- The fixed core of a small outrunner motor: it bolts to an aircraft's arm, carries both bearings and holds the stator.
- Datum: the mounting face, heights upward in mm.
- Arm: M2 screws from below on a 9 circle, at quarter turns; they reach 2.5 past the mounting face.
- Bearings: 2 x 5 x 2.5, inner rings 3.2 across. One lies at 0 to 2.5, the other at 7.2 to 9.7.
- Stator core: underside at 4.9, height 3.85, bore 6.44 with a flat 3.02 from the axis. It is bonded on and must not turn.
- Three motor leads leave outward, close above the arm.
- Loads: 5 N of thrust upward and 0.037 N m of reaction torque.
- 8,000 a year.

Bearings and stator must share one axis, so I turn the tube from 7075-T6 bar and mill only the lugs and a flat.

Each end of the tube has a 4.99 mm seat, 2.5 mm deep, for a light press on the 5 mm outer ring. The 4.2 mm bore between leaves a shoulder for that ring and stays clear of the inner one. Outside, the tube is 6.4 mm, with 0.7 mm of wall over the bearings and 0.5 mm behind the flat.

A 6.9 mm shoulder ends at 4.9 mm and sets the stator's height. The flat, 3 mm from the axis, clocks the core. The bond is lightly loaded: 0.037 N m at 3.2 mm radius is 12 N over some 77 mm².

The foot is 12.6 mm across and 2.5 mm thick, tapped right through to use all the screw's reach. Four round notches between the holes save mass and give the leads a way out.

The part in FreeCAD (millimetres):

```python
"""Motor base."""

import math
import FreeCAD as App
import Part
from FreeCAD import Vector

M2 = 2
MOTOR_PCD = 9
BASE_D, BASE_T, NOTCH_R = 12.6, 2.5, 2.2
SHOULDER_D, TUBE_D, TUBE_H, TUBE_BORE, TUBE_FLAT = 6.9, 6.4, 9.7, 4.2, 3  # the flat clocks the stator to the notch for the leads
BEARING_D = 5
BEARING_W = 2.5
BEARING_SEAT = BEARING_D - 0.01  # a light press fit
STATOR_Z = 4.9
EDGE = 0.15
CORNER_R = 0.8
UP = Vector(0, 0, 1)


def polar(radius, angle):
    return Vector(radius * math.cos(angle), radius * math.sin(angle), 0)


def base_outline():
    # one notch on +x with its rounded corners, and the rim up to the next notch
    r = BASE_D / 2
    notch = Vector(r, 0, 0)
    to_corner = r - CORNER_R
    t = math.acos((r**2 + to_corner**2 - (NOTCH_R + CORNER_R)**2) / (2 * r * to_corner))
    center = polar(to_corner, t)
    rim = polar(r, t)
    inner = notch + (center - notch) * (NOTCH_R / (NOTCH_R + CORNER_R))
    middle = center + ((rim - center) + (inner - center)).normalize() * CORNER_R
    low_rim, low_middle, low_inner = [Vector(p.x, -p.y, 0) for p in (rim, middle, inner)]
    quarter = [
        Part.Arc(low_rim, low_middle, low_inner).toShape(),
        Part.Arc(low_inner, Vector(r - NOTCH_R, 0, 0), inner).toShape(),
        Part.Arc(inner, middle, rim).toShape(),
        Part.Arc(rim, polar(r, math.pi / 4), polar(r, math.pi / 2 - t)).toShape(),
    ]
    edges = [e.rotated(Vector(0, 0, 0), UP, 45 + 90 * i) for i in range(4) for e in quarter]
    return Part.Face(Part.Wire(edges))


base = base_outline().extrude(Vector(0, 0, BASE_T))
base = base.fuse(Part.makeCylinder(SHOULDER_D / 2, STATOR_Z)).removeSplitter()
base = base.fuse(Part.makeCylinder(TUBE_D / 2, TUBE_H)).removeSplitter()
base = base.cut(Part.makeCylinder(TUBE_BORE / 2, TUBE_H + 2, Vector(0, 0, -1)))
for z in (TUBE_H - BEARING_W, 0):
    base = base.cut(Part.makeCylinder(BEARING_SEAT / 2, BEARING_W, Vector(0, 0, z)))

ends = [
    e for e in base.Edges
    if isinstance(e.Curve, Part.Circle)
    and e.Curve.Radius <= TUBE_D / 2 + 0.01
    and e.isClosed()
    and min(abs(e.Curve.Center.z), abs(e.Curve.Center.z - TUBE_H)) < 1e-6
]
base = base.makeChamfer(EDGE, ends)

base = base.cut(Part.makeBox(TUBE_D, TUBE_D, TUBE_H, Vector(TUBE_FLAT, -TUBE_D / 2, STATOR_Z)))
for i in range(4):
    base = base.cut(Part.makeCylinder(M2 / 2, BASE_T + 2, polar(MOTOR_PCD / 2, i * math.pi / 2) - UP))

result = base
Part.show(result)
```
